- Upper half of a survey drone's body. It keeps out rain and carries the seats for the wing and two hatches.
- Datum: ground z = 0, wing spar y = 0, middle x = 0, nose at +y.
- Lower shell: bonded edge to edge at z 182, from y −890 to 820, 344 wide at most.
- Wing and rear hatch: level seat at z 300, behind y 128. Front hatch: seat slopes down 5.5° from there to the nose.
- Hatch posts on M4 screws: x ±113 at 182 along the slope from y 128, x ±81 at 509, and one at x 0, y −616.
- Must pass upward: a cylinder 196 across (y 142 to 725 with its regulator), an avionics deck 194 wide (y −138 to −2) and an equipment deck 176 wide (y −597 to −154).
- A hand must reach in behind y −634.
- Frames inside take the wing's load; the shell takes air load and handling.
- Outdoors, 0 to 40 °C.
- 60 a year.

The shell is large, thin and weatherproof, and 60 a year does not justify a hard mould. I vacuum form it from ASA sheet, which stands sunlight, with a 1.3 mm wall, then rout and paint it. The flanks lean 7° at the edge so that the shell leaves its tool.

The seats are formed in one piece with the flanks, which gives the hatches a continuous sill. One long opening serves all three loads. It is 202 wide over the cylinder and the avionics deck, 3 mm and 4 mm clear on each side, and 186 wide over the equipment deck, 5 mm clear on each side. Its corners have 12 mm radii.

A separate hand hole, 104 × 98, lies behind it. The 35 mm bridge between the two carries the rear post. The post holes are 6.5 mm, so an M4 screw has 1.25 mm of room all round before it touches the sheet.

CAD program (CadQuery, mm):

```python
"""Pod upper shell."""

import math
import cadquery as cq


def sin(degrees):
    return math.sin(math.radians(degrees))


def cos(degrees):
    return math.cos(math.radians(degrees))


def tan(degrees):
    return math.tan(math.radians(degrees))


POD_WALL = 1.3
RIM = 0.09  # half the glue line between two shells
OVERRUN = 12  # forming tools run on past an open end
CHINE_Z = 182
POD_ROWS = ((-890, 54, 82, 26), (-826, 91, 104, 62), (-748, 130, 128, 89), (-690, 152, 141, 101), (-620, 165, 151, 109),
            (-500, 168, 156, 112), (-350, 169, 156, 113), (-100, 171, 155, 115), (200, 172, 157, 117), (350, 170, 147, 117),
            (465, 162, 133, 114), (580, 145, 113, 107), (660, 127, 93, 96), (740, 98, 64, 72), (780, 72, 45, 52))
NOSE_Y, TAIL_CONE_Y = 820, POD_ROWS[0][0]
POD = (POD_ROWS, 2.3, 7, NOSE_Y, CHINE_Z)  # rows, fullness above, lean of the flanks, nose, chine
DECK_Z = 300  # flat under the wing and the rear hatch
HATCH_Y, HATCH_SLOPE = 128, 5.5
REAR_POST_Y = -616
DECK_OPENING = ((93, -599), (93, -200), (101, -175), (101, 582), (91, 605), (70, 627), (58, 702), (32, 734))  # half width and y
HAND_HOLE = ((-52, 52), (-732, -634))  # under the rear hatch, to the pusher's screws
HATCH_POSTS = ((113, 182), (81, 509))  # x, and distance along the hatch
POST_HOLE = 6.5
HATCH = cq.Plane(origin=(0, HATCH_Y, DECK_Z), xDir=(1, 0, 0), normal=(0, sin(HATCH_SLOPE), cos(HATCH_SLOPE)))


def symmetric(half):
    return [*half, *((-x, y) for x, y in half[::-1])]


def even(rows, count):
    """Rows at even steps, on curves that pass through the given ones and never overshoot them."""
    steps = [math.hypot(b[0] - a[0], 3 * max(abs(v - u) for u, v in zip(a[1:], b[1:]))) for a, b in zip(rows, rows[1:])]
    rates = [[(v - u) / h for u, v in zip(a, b)] for a, b, h in zip(rows, rows[1:], steps)]
    slopes = [rates[0], *([2 * p * q / (p + q) if p * q > 0 else 0 for p, q in zip(a, b)] for a, b in zip(rates, rates[1:])), rates[-1]]
    out = []
    for i in range(count):
        s, k = i * sum(steps) / (count - 1), 0
        while k < len(steps) - 1 and s > steps[k]:
            s, k = s - steps[k], k + 1
        t, h = s / steps[k], steps[k]
        out.append([(1 + 2 * t) * (1 - t) ** 2 * a + t * (1 - t) ** 2 * h * p + t * t * (3 - 2 * t) * b + t * t * (t - 1) * h * q
                    for a, b, p, q in zip(rows[k], rows[k + 1], slopes[k], slopes[k + 1])])
    return out


def arch(y, half, high, n, lean):
    """Thirteen evenly spaced points of half a section, from the right chine over the crown to the left."""
    turns = [k * 0.5 for k in range(361)]
    rise = [abs(sin(t)) ** (2 / n) if 0 < t < 180 else 0 for t in turns]
    fine = [((half - tan(lean) * abs(high) * r) * math.copysign(abs(cos(t)) ** (2 / n), cos(t)), high * r) for t, r in zip(turns, rise)]
    run = [0]
    for a, b in zip(fine, fine[1:]):
        run.append(run[-1] + math.dist(a, b))
    between, i = [], 0
    for k in range(1, 12):
        s = run[-1] * k / 12
        while run[i + 1] <= s:
            i += 1
        between.append([a + (b - a) * (s - run[i]) / (run[i + 1] - run[i]) for a, b in zip(fine[i], fine[i + 1])])
    return [cq.Vector(x, y, z) for x, z in (fine[0], *between, fine[-1])]


def arches(form, inset):
    """The curves of the upper half of a body, moved inward square to its skin."""
    rows, fullness, lean, nose, chine = form
    onward = lambda a, b: tuple(u + (u - v) * OVERRUN / abs(a[0] - b[0]) for u, v in zip(a, b))
    reach = (nose - rows[-1][0]) / 0.4
    front = [(nose - reach * (1 - math.sqrt(1 - (0.8 * f) ** 2)), *(v * f for v in rows[-1][1:])) for f in (0.85, 0.7, 0.5, 0.3, 0.15)]
    stations = even([onward(rows[0], rows[1]), *rows, *front], 36)
    grid = [arch(y, half, up, fullness, lean) for y, half, up, down in stations]
    curves, last = [], len(grid[0]) - 1
    for i, row in enumerate(grid):
        before, after, points = grid[max(i - 1, 0)], grid[min(i + 1, len(grid) - 1)], []
        for k, point in enumerate(row):
            over = row[k + 1] - row[k - 1] if 0 < k < last else cq.Vector(0, 0, 1 if k == 0 else -1)
            point = point - (after[k] - before[k]).cross(over).normalized() * inset
            y = row[0].y - (inset if i else 0) if i in (0, len(grid) - 1) else point.y
            points.append(cq.Vector(point.x, y, point.z + chine))
        ways = [cq.Vector(-tan(lean), 0, way).normalized() * (b - a).Length for way, (a, b) in ((1, points[:2]), (-1, points[-2:]))]
        curves.append(cq.Edge.makeSpline(points, tangents=ways, parameters=[float(k) for k in range(last + 1)], scale=False))
    return curves


def hull(form, inset=0.0):
    """The upper half of a body."""
    sections = [cq.Wire.assembleEdges([curve, cq.Edge.makeLine(curve.endPoint(), curve.startPoint())]) for curve in arches(form, inset)]
    return cq.Workplane(obj=cq.Solid.makeLoft(sections))


def above_decks(inset=0.0):
    """What the wing's seat and the hatches' sills take off the top of the pod."""
    z, rear, front = DECK_Z - inset, TAIL_CONE_Y, HATCH_Y - inset * tan(HATCH_SLOPE / 2)
    outline = [(rear, z + 100), (rear, z), (front, z), (front + 800, z - 800 * tan(HATCH_SLOPE)), (front + 800, z + 100)]
    return cq.Workplane("YZ", origin=(-200, 0, 0)).polyline(outline).close().extrude(400)


def shell(form, wall, rear, front=900):
    """The upper half of a formed body between two stations."""
    chine = form[4]
    span = cq.Workplane("XY", origin=(0, rear, chine + RIM)).box(400, front - rear, 300 - RIM, centered=(True, False, False))
    room = hull(form, wall).cut(above_decks(wall), clean=False)
    return hull(form).intersect(span).cut(above_decks()).cut(room)


POSTS = [(side * x, along) for x, along in HATCH_POSTS for side in (1, -1)]

deck_opening = cq.Workplane("XY").polyline(symmetric(DECK_OPENING)).close().extrude(400).edges("|Z").fillet(12)

xs, ys = HAND_HOLE
hand_hole = (
    cq.Workplane("XY")
    .center(sum(xs) / 2, sum(ys) / 2)
    .rect(xs[1] - xs[0], ys[1] - ys[0])
    .extrude(400)
    .edges("|Z")
    .fillet(12)
)

hatch_holes = cq.Workplane(HATCH).pushPoints(POSTS).cylinder(8, POST_HOLE / 2)
rear_hole = cq.Workplane("XY", origin=(0, REAR_POST_Y, DECK_Z)).cylinder(8, POST_HOLE / 2)

result = (
    shell(POD, POD_WALL, TAIL_CONE_Y)
    .cut(deck_opening)
    .cut(hand_hole)
    .cut(hatch_holes)
    .cut(rear_hole)
)
```
